A blown air tube ends in a closed head at the fingertip of a glove, and this piece must hold that head both ways. Measured forward from the end of the last fold, the tube steps down from 10 mm to a neck of 8.9 mm at 0.7 mm and widens to a head of 10.2 mm from 2.2 to 5.2 mm. Its axis lies 10 mm above the cloth. Below is a soft foot with a seat 7.2 × 13.8 mm, a floor at 3 mm, a rib in the middle of the seat, 2 mm long and 6 mm wide, that reaches up to 4.85 mm, just under the head, and side catches that reach 0.7 mm inward from 4.4 mm up. Pressure pushes the head forward with 15 N; vacuum pulls it back with 10 N. The tube is already tested and lying in place, so the piece has to come down from above. 100,000 are made a year.

Coming down from above means the piece is open below: two legs pass the neck and close 0.35 mm under it from each side, and behind the end wall is a chamber for the head.

The end wall is 1.7 mm thick and takes the push. The rear wall has a 9 mm seat for the neck, so the 10.2 mm head catches behind it by 0.6 mm all round, except at the open bottom. That leaves about 12 mm² to carry 10 N, under 1 MPa. A coned recess in the rear face clears the step behind the neck.

Outside, the cap is 7 mm long, 13.6 mm wide at the base and 11.4 mm at the top. A groove in each side takes the foot's catch. ABS is stiff enough to keep the legs closed. They hardly spread, as the side walls under the windows tie them to the end wall over only 3.2 mm: 0.35 mm there would strain even the thinnest wall, 0.8 mm at the groove, by 1.5 × 0.8 × 0.35 / 3.2² = 4%, which is past the yield of ABS. It is the soft LDPE neck that gives as they snap past it. It is injection moulded, with a slide from below for the chamber and one from each side for the windows there.

The part in FreeCAD (millimetres):

```python
"""Tip cap. It snaps down over the head of the tube, which pushes on its end wall and pulls on its rear wall.

x runs toward the fingertip from the middle of the cap, so the last fold ends at x = -3.5; z runs up from the cloth.
"""

import math
import FreeCAD as App
import Part
from FreeCAD import Vector

AIR_Z = 10  # axis above the cloth
LAND_D = 10
NECK_D = 8.9
NECK_STEP = 0.7
HEAD_D = 10.2
HEAD_X = 2.2
DRAFT = 0.7
CLIP_L, CLIP_W, CLIP_TOP_W, CLIP_TOP, CLIP_WAIST, CLIP_EDGE = 7, 13.6, 11.4, 17, 9, 0.5
CAP_WINDOW = (7, 15.4)  # its sill and its lintel
CAP_END, CLIP_PLAY, CLIP_NIP = 1.8, 0.1, 0.35  # the legs close CLIP_NIP under the tube from each side
FOOT_FLOOR = 3
FOOT_TOP = 5.8
FOOT_PLAY = 0.1
CATCH_Z = 4.3
CATCH = 0.6


def tan(angle):
    return math.tan(math.radians(angle))


def inset(points, distance):
    """The corners of a polygon across x, with each side moved inward."""
    normals = [Vector(1, 0, 0).cross((b - a).normalize()) for a, b in zip(points, points[1:] + points[:1])]
    return [p + (m + n) * (distance / (1 + m.dot(n)))
            for p, m, n in zip(points, normals[-1:] + normals[:-1], normals)]


def clip_body():
    """The faceted outside of the cap, with a groove in each side for the catch of its foot."""
    groove = CLIP_W / 2 - CATCH - FOOT_PLAY
    lean = (CLIP_W - CLIP_TOP_W) / 2
    edge = CLIP_EDGE / math.hypot(lean, CLIP_TOP - CLIP_WAIST)
    side = [(CLIP_W / 2 - CLIP_EDGE, FOOT_FLOOR), (CLIP_W / 2, FOOT_FLOOR + CLIP_EDGE),
            (CLIP_W / 2, CATCH_Z), (groove, CATCH_Z), (groove, FOOT_TOP),
            (CLIP_W / 2, FOOT_TOP + CATCH), (CLIP_W / 2, CLIP_WAIST),
            (CLIP_TOP_W / 2 + edge * lean, CLIP_TOP - edge * (CLIP_TOP - CLIP_WAIST)),
            (CLIP_TOP_W / 2 - CLIP_EDGE, CLIP_TOP)]
    rear = [Vector(-CLIP_L / 2, y, z) for y, z in side + [(-y, z) for y, z in reversed(side)]]
    front = [p + Vector(CLIP_L, 0, 0) for p in inset(rear, CLIP_L * tan(DRAFT))]
    return Part.makeLoft([Part.makePolygon(p + p[:1]) for p in (rear, front)], True, True)


def clip_slot(d, length):
    """The seat of the tube, open below between two legs with a lead-in; it widens toward the wrist."""
    gap = d / 2 - CLIP_NIP
    wires = []
    for x, draft in ((-CLIP_L / 2, length * tan(DRAFT)), (length - CLIP_L / 2, 0)):
        r = (d + CLIP_PLAY) / 2 + draft
        side = [(gap + draft + CLIP_EDGE, 0), (gap + draft + CLIP_EDGE, FOOT_FLOOR - CLIP_EDGE),
                (gap + draft, CATCH_Z), (gap + draft, AIR_Z - math.sqrt(r**2 - (gap + draft)**2))]
        points = [Vector(x, y, z) for y, z in [(-y, z) for y, z in reversed(side)] + side]
        arc = Part.Arc(points[-1], Vector(x, 0, AIR_Z + r), points[0]).toShape()
        wires.append(Part.Wire(Part.makePolygon(points).Edges + [arc]))
    return Part.makeLoft(wires, True, True)


CAP_SLOT = (NECK_D, HEAD_X)


def head_room():
    """The chamber in the tip cap, open below."""
    r, rear, front = HEAD_D / 2 + CLIP_PLAY, HEAD_X - CLIP_L / 2 - CLIP_PLAY, CLIP_L / 2 - CAP_END + CLIP_PLAY
    low, high = AIR_Z * tan(DRAFT), r * tan(DRAFT)
    room = Part.makeWedge(rear - low, 0, -r - low, -r + high, rear + high,
                          front + low, AIR_Z + r, r + low, r - high, front - high)
    room.rotate(Vector(0, 0, 0), Vector(1, 0, 0), 90)  # the wedge narrows along y
    edges = [e for e in room.Edges
             if e.CenterOfMass.z > AIR_Z + r - 0.01 and abs(e.CenterOfMass.y) > r / 2]
    return room.makeFillet(r - 0.2, edges)


def cap_window(side):
    """The chamber is open to that side."""
    (sill, lintel), length = CAP_WINDOW, CLIP_L - CAP_END - HEAD_X
    x, z = HEAD_X + (length - CLIP_L) / 2, (sill + lintel) / 2
    dx, dz = length / 2 - CLIP_PLAY - 0.5, (lintel - sill) / 2 - 0.5
    wires = []
    for y, r in ((0, 0.5), (side * CLIP_W / 2, 0.5 + CLIP_W / 2 * tan(DRAFT))):
        corners = []
        for start, cx, cz in ((0, x + dx, z + dz), (90, x - dx, z + dz), (180, x - dx, z - dz), (270, x + dx, z - dz)):
            angles = [math.radians(start + a) for a in (0, 45, 90)]
            corners.append([Vector(cx + r * math.cos(a), y, cz + r * math.sin(a)) for a in angles])
        edges = []
        for corner, following in zip(corners, corners[1:] + corners[:1]):
            edges.append(Part.Arc(*corner).toShape())
            edges.append(Part.LineSegment(corner[2], following[0]).toShape())
        wires.append(Part.Wire(edges))
    return Part.makeLoft(wires, True, True)


cap = clip_body()
cap = cap.makeChamfer(CLIP_EDGE, [e for e in cap.Edges if e.CenterOfMass.x > CLIP_L / 2 - 0.01
                                  and e.CenterOfMass.z > CLIP_TOP - 0.2 and e.Length > 2])
for tool in (clip_slot(*CAP_SLOT), head_room(), cap_window(1), cap_window(-1)):
    cap = cap.cut(tool)
# clears the step from the last fold to the neck
land_r = LAND_D / 2 + CLIP_PLAY
cap = cap.cut(Part.makeCone(land_r, land_r - NECK_STEP * tan(40), NECK_STEP,
                            Vector(-CLIP_L / 2, 0, AIR_Z), Vector(1, 0, 0)))

result = cap
Part.show(result)
```
